Twelve of these tubes side by side carry 10 litres a minute of hot water and glycol across a car's heater core, and give its heat to fins brazed on both flat sides. Each end passes through a header slot 26.1 x 1.6 mm with 0.65 mm corner radii; the slots' collars end 108.2 mm to either side of the core's middle. The fins cover the middle 208 mm and touch the tube every 1 mm along its length. Coolant reaches 110 C, and the leak test puts 2 bar inside. Brazing filler needs a gap of no more than 0.1 mm, and must not run into the tube's mouth. The yearly need is 720,000.

At 720,000 a year the tube should come off a mill in one pass, so it is roll-formed from 0.3 mm 3003 strip, seam-welded and cut in line. The strip has filler outside and a sacrificial liner against the coolant.

The section is 26 x 1.5 mm with 0.6 mm corners, which leaves 0.05 mm all round in the slot. The inside folds are then 0.3 mm, equal to the wall. The bore is 22.8 mm2, so twelve tubes carry the flow at 0.6 m/s.

Alone, the flat wall would see 0.2 x 25.4² / (2 x 0.3²) = 717 MPa. Propped by a fin every millimetre it sees about 1 MPa, so the thin wall is enough. The length is 218.4 mm, which puts each end 1 mm past its collar and keeps the mouth clear of filler.

The model, in CadQuery:

```python
"""Tube, drawn along X from one end at X = 0; the core's middle is at X = 109.2."""

import cadquery as cq

SPAN, CORE_D = 211, 26  # between the headers; along the air's way
TUBE_H = 1.5
TUBE_WALL, TUBE_R = 0.3, 0.6  # the strip, and the outside radius of its folds
TUBE_OVER = 1  # past its collar, into each tank
HEADER_T = 1.2
FERRULE_H = 1.5
FERRULE_TOP = HEADER_T + FERRULE_H
TUBE_L = SPAN + 2 * (FERRULE_TOP + TUBE_OVER)

# A flat oval with a welded seam; the fins brace its flat walls
bore = (
    cq.Workplane("YZ")
    .rect(CORE_D - 2 * TUBE_WALL, TUBE_H - 2 * TUBE_WALL)
    .extrude(TUBE_L)
    .edges("|X")
    .fillet(TUBE_R - TUBE_WALL)
)
tube = (
    cq.Workplane("YZ")
    .rect(CORE_D, TUBE_H)
    .extrude(TUBE_L)
    .edges("|X")
    .fillet(TUBE_R)
    .cut(bore)
)

result = tube
```
